This blade brings one side of a 24 V DC coil supply, 41 mA, from a socket into a plug-in relay. Heights are from the socket face.

The socket takes blades 0.5 mm thick, up to 2.6 mm wide and 6.4 mm deep. The relay's plastic floor lies 0.9 to 4.9 mm up, with a slot of 2.52 × 0.5 mm; the blade goes in from above. A coil tag 0.9 mm wide hangs 0.1 mm behind the blade, its lower end 6.2 mm up. Across the front lie up to two component leads, 0.45 mm thick, centred 6.2 and 6.65 mm up. All are soldered to the blade. The cover's wall is 2.6 mm from the blade's centreline.

Unplugging drags the blade down with 4.3 N (60 N over 14 blades), and plugging in pushes it up. The air is at 40 °C. We use 2,000,000 a year.

The current is tiny, so the socket, the slot and the solder joints decide the shape. It is a flat blank from 0.5 mm brass strip, which gives the socket its thickness without further work. Tin plating keeps it solderable.

The plug end is 2.2 mm wide and reaches 6 mm below the socket face. It clears the slot's ends by 0.16 mm each. Just inside, the blade widens to 2.6 mm, a press fit of 0.08 mm.

Each direction of force has its own stop. Shoulders 3.4 mm wide sit on the floor and take the 4.3 N of unplugging. Two barbs on each edge, 0.1 mm proud, resist plugging in: their ramps face down for assembly and their steps face up.

The head ends 7.1 mm up. That overlaps the tag by 0.9 mm and backs both leads over their full thickness. The tip's corners are bevelled by 0.4 mm to find the socket, and a 1 mm eye is pierced near the tip.

CAD program (CadQuery, mm):

```python
"""Coil blade. Its tip is at z = 0, so the socket face is at z = 6."""

import cadquery as cq

BITE = 0.1  # the barbs stand this much proud of each edge
BLADE_W = 2.2
BLADE_T = 0.5
EYE_D, EYE_Z = 1, 1.4
SHANK_W, BITE_Z = 2.6, 9
SHOULDER_W, SHOULDER_Z = 3.4, 12
COIL_HEAD = (2.7, 13.1)
BASE_Z = 6.9
FLOOR_Z = 10.9


def mirrored(half):
    """The corners (u, v) of a symmetric outline, from its right half."""
    return half + [(-u, v) for u, v in reversed(half)]


def barb(edge, tip, side=1):
    """Corners of a barb on a stamped edge: a ramp up to the tip, then the step that holds."""
    return [(edge, tip - 0.6), (edge + side * BITE, tip), (edge, tip)]


def blade_outline(head):
    width, top = head
    return mirrored([(BLADE_W / 2 - 0.4, 0), (BLADE_W / 2, 0.4), (BLADE_W / 2, BASE_Z),
                     (SHANK_W / 2, BASE_Z + 0.6), *barb(SHANK_W / 2, BITE_Z), *barb(SHANK_W / 2, BITE_Z + 1),
                     (SHANK_W / 2, FLOOR_Z), (SHOULDER_W / 2, FLOOR_Z),
                     (SHOULDER_W / 2, SHOULDER_Z), (width / 2, SHOULDER_Z + 0.3), (width / 2, top)])


blade = (
    cq.Workplane("YZ")
    .polyline(blade_outline(COIL_HEAD)).close()
    .moveTo(0, EYE_Z).circle(EYE_D / 2)
    .extrude(BLADE_T / 2, both=True)
)

# head corners, shoulder slopes, then the shoulder's underside
blade = blade.edges("|X and >Z").fillet(0.4)
blade = (
    blade.edges("|X")
    .filter(lambda e: SHOULDER_Z - 0.01 < e.Center().z < SHOULDER_Z + 0.31)
    .fillet(0.25)
)
blade = (
    blade.edges("|X")
    .filter(lambda e: abs(e.Center().z - FLOOR_Z) < 0.01 and abs(e.Center().y) > SHOULDER_W / 2 - 0.01)
    .fillet(0.1)
)

result = blade
```
